The lamp tower of a disinfection robot stands on an upright tube, and this piece joins the tube's foot to a sheet-metal stand.

- Tube: aluminium, 100 mm outside, 3 mm wall, sawn square. It is never taken off again.
- Stand: two aluminium sheets, 6 mm together, with a flat top 170 mm wide. A 60 mm hole lies on the tube's axis, with six 9 mm holes round it on a 140 mm circle, the first at 15°. M8 hexagon bolts come from above.
- Load: 130 N of weight, and a bending moment of 100 Nm when someone leans on the tower.
- A cable and cooling air rise through the middle; keep at least 45 mm clear.
- The tower's earth lead, with an M5 ring, is fixed here.
- 300 a year, indoors.

Leaning on the tower loads the worst of six bolts with 2 × 100 / (6 × 0.07) = 476 N, little for an M8. The disc can therefore be a plain 10 mm plate with no ribs.

It is turned from 6061-T6, which welds to the aluminium tube. On top, a plug 93.6 mm across and 4 mm high enters the 94 mm tube and centres it for the weld. Below, a 59.6 mm spigot, 5 mm long, drops into the stand's 60 mm hole and stays within its 6 mm. So the tower is placed before any bolt is in, and the bolts only clamp.

At 165 mm the disc stays inside the stand's 170 mm top and leaves 8 mm of metal outside each 9 mm hole. The 50 mm bore passes cable and air. An M5 thread on the bolt circle at 225°, midway between two bolts, takes the earth lead.

The part in CadQuery (millimetres):

```python
"""Mast flange."""

import cadquery as cq

mast_d, mast_wall, cable_bore = 100, 3, 50  # the bore passes the cable and cooling air up the tube
flange_d, flange_t, flange_bolt_r, flange_spigot = 165, 10, 70, 60
CLEAR = {3: 3.4, 4: 4.5, 5: 5.5, 6: 6.6, 8: 9}

plug_r = mast_d / 2 - mast_wall - 0.2  # the plug, with 0.2 of play all round in the tube
flange_profile = [
    (flange_spigot / 2 - 0.7, -5), (flange_spigot / 2 - 0.2, -4.5), (flange_spigot / 2 - 0.2, 0), (flange_d / 2, 0),
    (flange_d / 2, flange_t), (plug_r, flange_t), (plug_r, flange_t + 3.5), (plug_r - 0.5, flange_t + 4),
]

flange_bolts = cq.Workplane("XY").polarArray(flange_bolt_r, 15, 360, 6).circle(CLEAR[8] / 2).extrude(flange_t)
flange_earth = cq.Workplane("XY").polarArray(flange_bolt_r, 225, 360, 1).circle(5 / 2).extrude(flange_t)

flange = (
    cq.Workplane("XZ")
    .polyline([(cable_bore / 2, flange_profile[0][1]), *flange_profile, (cable_bore / 2, flange_profile[-1][1])])
    .close()
    .revolve(360, (0, 0, 0), (0, 1, 0))
    .cut(flange_bolts)
    .cut(flange_earth)
)

result = flange
```
